A steel control cabinet has an opening on each side through which a technician reaches the air units behind its inner column, and this panel closes it. From the middle of the opening at deck level, the fixed 2 mm side panels end at ±116.5 mm, angles behind them reach in to ±98.75 mm with their faces 2 mm behind the outer surface, and the roof's underside is 838 mm up. The deck has M6 threads at ±96 mm, 15 mm outside the outer surface, and the roof has 4.5 mm holes at ±96 mm, 14 mm inside it. People lean on it in dusty halls and handle it bare-handed, and 600 a year are needed.

This has to come off with a few screws and still look like part of the wall. I cut it from 2 mm DC01, the same thickness as the sides, so it lies flush with them when it rests on the angles.

It is 230 mm wide, which leaves a 1.5 mm seam on each side and a 16 mm lap on each angle. The lap backs the edges when someone leans there, and covers the seam against dust.

The bottom edge is bent outward and stands on the deck, with two 7 mm holes for M6 screws that can be reached from outside. The top edge is bent inward under the roof and carries two M4 clinch nuts, so those screws go in from above. Both flanges also stiffen the panel. All cut edges are ground, the top flange's too, since hands meet them when the panel is off, and the panel is powder coated.

The panel is 837.5 mm high, 0.5 mm less than the room between deck and roof. At the full 838 mm it would jam as it slides in, since the coat on its two flanges adds about 0.15 mm. Coated, it has about 0.35 mm to spare, and the M4 screws then draw the roof down onto it.

The part in build123d (millimetres):

```python
"""Column cover. Unscrews beside the column, and opens the rear bay with its air units.
x runs along the wall from the panel's middle, y up from the floor, which is 165 below the deck, and z outward from the panel's inner face."""

from math import radians, tan
from types import SimpleNamespace
from build123d import *

CLINCH = {3: (4.2, 6.3, 1.5), 4: (5.4, 7.9, 2)}  # self-clinching nuts: shank, body and its height
DECK = 15
BEAM_H = 150
DECK_Z = BEAM_H + DECK
SHEET, BEND_R = 2, 2
CAB_TOP = 1005
CAB_FLANGE = 24
COVER_W = 230
COVER_SCREWS = 96
COVER_PLAY = 0.5  # under the roof, so that the coated panel slides in


def chamfered(points):
    """An outline of (r, z) or (r, z, chamfer), with its chamfers worked in."""
    out = []
    for k, (r, z, *size) in enumerate(points):
        for other in (points[k - 1], points[(k + 1) % len(points)]) if size else ():
            step = (Vector(*other[:2]) - Vector(r, z)).normalized() * size[0]
            out.append((r + step.X, z + step.Y))
        out += [] if size else [(r, z)]
    return out


def outline(points):
    """A face with these corners, whichever way round they run."""
    turning = sum(a[0] * b[1] - b[0] * a[1] for a, b in zip(points, [*points[1:], points[0]]))
    return Sketch([Face(Wire.make_polygon(points if turning > 0 else points[::-1]))])


def half_section(points):
    """The sketch of a turned piece, to be revolved about Z."""
    return Plane.XZ * outline(chamfered(points))


def drilled(places, d, depth, blind=False, **more):
    """A set of like holes. Each runs from its place along -z."""
    return SimpleNamespace(**{"places": places, "d": d, "depth": depth, "blind": blind, "tap": 0, "thread": 0, "counterbore": None, "countersink": 0,
                              "reamed": False, **more})


def clinched(places, m):
    """Holes in sheet for self-clinching nuts, which sit on the far side."""
    return drilled(places, CLINCH[m][0], SHEET, nut=m)


def hole_tools(*sets):
    """What drills, taps and countersinks take out."""
    tools = []
    for h in sets:
        r, wall = h.d / 2, []
        if h.tap:
            wall = [(h.tap / 2, 0.01), (h.tap / 2, -h.thread)] + [(r, -h.thread)] * h.blind
        elif h.counterbore:
            wall = [(h.counterbore[0] / 2, 0.01), (h.counterbore[0] / 2, -h.counterbore[1]), (r, -h.counterbore[1])]
        elif h.countersink:
            wall = [(h.countersink / 2 + 0.01, 0.01), (r, r - h.countersink / 2)]
        end = [(r, -h.depth), (0, -h.depth - r / tan(radians(70)))] if h.blind else [(r, -h.depth)] * (not h.tap) + [(0, -h.depth)]
        tool = Solid.revolve(half_section([(0, 0.01), *(wall or [(r, 0.01)]), *end]).face(), 360, Axis.Z)
        tools += [at * tool for at in h.places]
    return tools


def edge_plane(a, b):
    """At a, on the edge a to b of a sheet that lies left of it: x outward, y up, z back along the edge."""
    along = (Vector(*b) - Vector(*a)).normalized()
    return Plane(origin=(*a, 0), x_dir=(along.Y, -along.X, 0), z_dir=-along)


def bend(a, b, angle):
    """The bend on that edge: up for a positive angle."""
    plane = edge_plane(a, b)
    strip = Face(Wire.make_polygon([(*a, 0), (*b, 0), (*b, SHEET), (*a, SHEET)]))
    centre = SHEET + BEND_R if angle > 0 else -BEND_R
    return Solid.revolve(strip, abs(angle), Axis((*a, centre), plane.z_dir * (1 if angle > 0 else -1)))


def leg_plane(a, b, angle):
    """The underside of the leg beyond that bend: x outward from the bend, y along the edge from a."""
    centre = SHEET + BEND_R if angle > 0 else -BEND_R
    return Plane(Location(edge_plane(a, b)) * Pos(0, centre) * Rot(0, 0, angle) * Pos(0, -centre) * Rot(-90, 0, 0))


def setback(angle):
    """From the outside corner of a bend to where it begins."""
    return (BEND_R + SHEET) * tan(radians(abs(angle) / 2))


def flange(a, b, angle, height):
    """A bend with a plain leg, so high outside."""
    leg = Solid.make_box(height - setback(angle), (Vector(*b) - Vector(*a)).length, SHEET, leg_plane(a, b, angle))
    return [bend(a, b, angle), leg]


SIDE_LOW, SIDE_TOP, TOP_SCREW = DECK_Z + setback(90), CAB_TOP - SHEET - COVER_PLAY - setback(90), 14  # where a side's bends begin; its screws, from the outside


def side_flanges(near, x0, x1, top_end):
    """One turned outward on the deck, and one inward under the roof."""
    out = 90 if near else -90
    return flange((x0, SIDE_LOW), (x1, SIDE_LOW), out, CAB_FLANGE + SHEET) + flange((top_end, SIDE_TOP), (x0, SIDE_TOP), -out, CAB_FLANGE)


def side_holes(near, in_roof, in_deck):
    def place(x, z, out):
        return Pos(x, z, SHEET + out if near else -out) * Rot(-90, 0, 0)
    return [clinched([place(x, CAB_TOP - SHEET - COVER_PLAY, -TOP_SCREW) for x in in_roof], 4),
            drilled([place(x, DECK_Z + SHEET, CAB_FLANGE - 9) for x in in_deck], 7, SHEET)]


def cover_holes():
    return side_holes(True, (-COVER_SCREWS, COVER_SCREWS), (-COVER_SCREWS, COVER_SCREWS))


x = COVER_W / 2
with BuildPart() as cover:
    extrude(outline([(-x, SIDE_LOW), (x, SIDE_LOW), (x, SIDE_TOP), (-x, SIDE_TOP)]), SHEET)
    add(side_flanges(True, -x, x, x))
    add(hole_tools(*cover_holes()), mode=Mode.SUBTRACT)

result = cover.part
```
